- Front wall of a see-through guard over a small press. It carries a door.
- Datum: middle of its lower edge, which stands on the base plate. The guard is 230 wide; its roof rests on the walls 230 up. Side walls, 5 thick, meet the pane's back at both ends.
- Door: 134 wide, 161 high, 5 thick, corners rounded by 1, its centre 120.5 up, flush with the pane when shut.
- Two hinges, pins at x -67.5, heights 75.5 and 165.5. Each has two 3.4 holes, 9.5 left of the pin and 12.5 above and below its middle.
- Bolt keeper: two 3.4 holes at x 76.5, heights 110.5 and 130.5.
- Loads: a door of about 0.2 kg and a gloved hand's pull.
- Cleaned after electrolyte splashes. 300 a year.

The operator must watch the work, so the wall is clear. Cast acrylic laser-cuts cleanly and can be solvent-cemented to the other walls, which makes the guard one stiff box without a frame. Polycarbonate is tougher, but its laser-cut edges char. Laser cutting leaves the edges stressed, so the cut walls are annealed at 80 °C before they are cemented. Alcohol can craze stressed acrylic, and so can the carbonate solvents in a lithium cell's electrolyte; its salt can form hydrofluoric acid with moisture. Splashes should therefore be blotted up at once, with gloves on, and the pane then wiped with a soft cloth, water and mild soap, never with alcohol.

A flush door asks for its own thickness, 5 mm. The opening is 136 x 163, 1 larger all round than the door, with corners of radius 2 to match that gap; a sharp inside corner would start cracks. It leaves 47 at each side, 39 below and 28 above, so the pane stays one closed ring.

Threads in acrylic would strip, so hinges and keeper are held by M3 screws with nuts and washers behind. Their six holes are 3.6, which keeps the screws from pressing on the edges, and their edges lie at least 6.7 from the opening.

The part in CadQuery (millimetres):

```python
"""Hood front, lying on its back: the origin is the middle of the lower edge, y runs up the pane and z from its back to its front face."""

import cadquery as cq

WIDTH = 230
FOOT_H = 12
CABINET_H = 150
PANEL_HOLE = 3.6
BASE_Z, BASE_T = FOOT_H + CABINET_H, 15
DECK_Z = BASE_Z + BASE_T
PANE_T = 5
HOOD_H = 230
DOOR_W = 134
DOOR_H = 161
DOOR_Z = 297.5
DOOR_GAP = 1
HINGE_X = -(DOOR_W + DOOR_GAP) / 2
HINGE_SPAN = 90
HINGE_ZS = (DOOR_Z - HINGE_SPAN / 2, DOOR_Z + HINGE_SPAN / 2)
HINGE_HOLE_X, HINGE_HOLE_Z = 9.5, 12.5
KEEPER_HOLES = [(76.5, -10), (76.5, 10)]


def hinge_holes(side):
    """Screw places (x, height above the bench) of the hood's leaves (-1) or the door's (1); the pane's lower edge is at DECK_Z."""
    return [(HINGE_X + side * HINGE_HOLE_X, z + s * HINGE_HOLE_Z) for z in HINGE_ZS for s in (-1, 1)]


HOOD_HOLES = hinge_holes(-1) + [(x, DOOR_Z + z) for x, z in KEEPER_HOLES]

doorway = (
    cq.Workplane("XY")
    .center(0, DOOR_Z - DECK_Z)
    .rect(DOOR_W + 2 * DOOR_GAP, DOOR_H + 2 * DOOR_GAP)
    .extrude(PANE_T)
    .edges("|Z")
    .fillet(1 + DOOR_GAP)
)

pane = (
    cq.Workplane("XY")
    .box(WIDTH, HOOD_H, PANE_T, centered=(True, False, False))
    .cut(doorway)
    .faces(">Z")
    .workplane(origin=(0, 0, 0))
    .pushPoints([(x, z - DECK_Z) for x, z in HOOD_HOLES])
    .hole(PANEL_HOLE)
)

result = pane
```
